Three of these tighten the joints of each wooden ladder, 36 a year. A tenon 23.8 mm thick sticks out through a rail, and the piece is driven from the front through a hole in it, pulling the tenon outward with up to 1,500 N. The hole is 24 mm high with 3 mm corners. Its outer wall stands 21 mm from the rail's outer face at the tenon's front and closes in by 7 degrees toward the back. Its inner wall lies 3 mm inside the rail. The rail is 67.7 mm deep at one rung and 62.1 at the other, with the tenon in the middle and the long edges rounded to 8 mm. Site staff must be able to tighten or free it with a mallet as the wood moves.

One face is straight, to lie on the rail, and the other slopes 7 degrees to match the hole. That is far below the angle at which dry oak slides on oak, so friction holds it without glue, and its faces stay free of oil. Driving it 5 mm takes up 0.6 mm of shrinkage.

At 80 mm long it stands 6 mm clear of the deeper rail and 9 mm clear of the other at both ends, so a mallet can reach head or tail. It tapers from 24.5 to 14.6 mm. The height is 23.5 mm, 0.5 mm under the hole, so it cannot split the tenon.

Edges are rounded 3 mm to clear the hole's corners, and the tail likewise to lead in. On the shallower rail it bears on two flats of about 11 × 17.5 mm: 1,500 N makes 3.9 MPa. I rout it from oak strip with the grain lengthwise.

The model, in CadQuery:

```python
"""Wedge."""

import math
import cadquery as cq

STOUT = (24, 45)  # thickness and height of the rail's mortise for the tenon
PLAY = 0.2  # a tenon is this much under its mortise, and is knocked home
EYE = 24  # side of a wedge's square hole, at the front
EYE_R = 3  # corners of the holes, edges of the wedges, and the lead-in of their tails
DRAW = 3  # a hole starts this far inside the rail, so the wedge can tighten
WEDGE_L, WEDGE_SLOPE = 80, 7  # head and tail stand clear of the rail, for the mallet
WEDGE_PLAY = 0.5  # a wedge is thinner than its hole, so it cannot split the tenon


def wedge_width(y):
    """From the rail's face to the sloped wall, at y from the tenon's middle."""
    return EYE - DRAW - (y + (STOUT[0] - PLAY) / 2) * math.tan(math.radians(WEDGE_SLOPE))


def wedge_plan(start=0):
    """A wedge, or its hole: straight at x = start, sloped opposite."""
    head, tail = -WEDGE_L / 2, WEDGE_L / 2
    return (
        cq.Workplane("XY")
        .polyline([(wedge_width(head), head), (wedge_width(tail), tail), (start, tail), (start, head)])
        .close()
    )


start = 0
high = EYE - WEDGE_PLAY

plan = wedge_plan(start)
part = plan.extrude(high / 2, both=True).edges("#Z and (not <Y)").fillet(EYE_R)

result = part
```
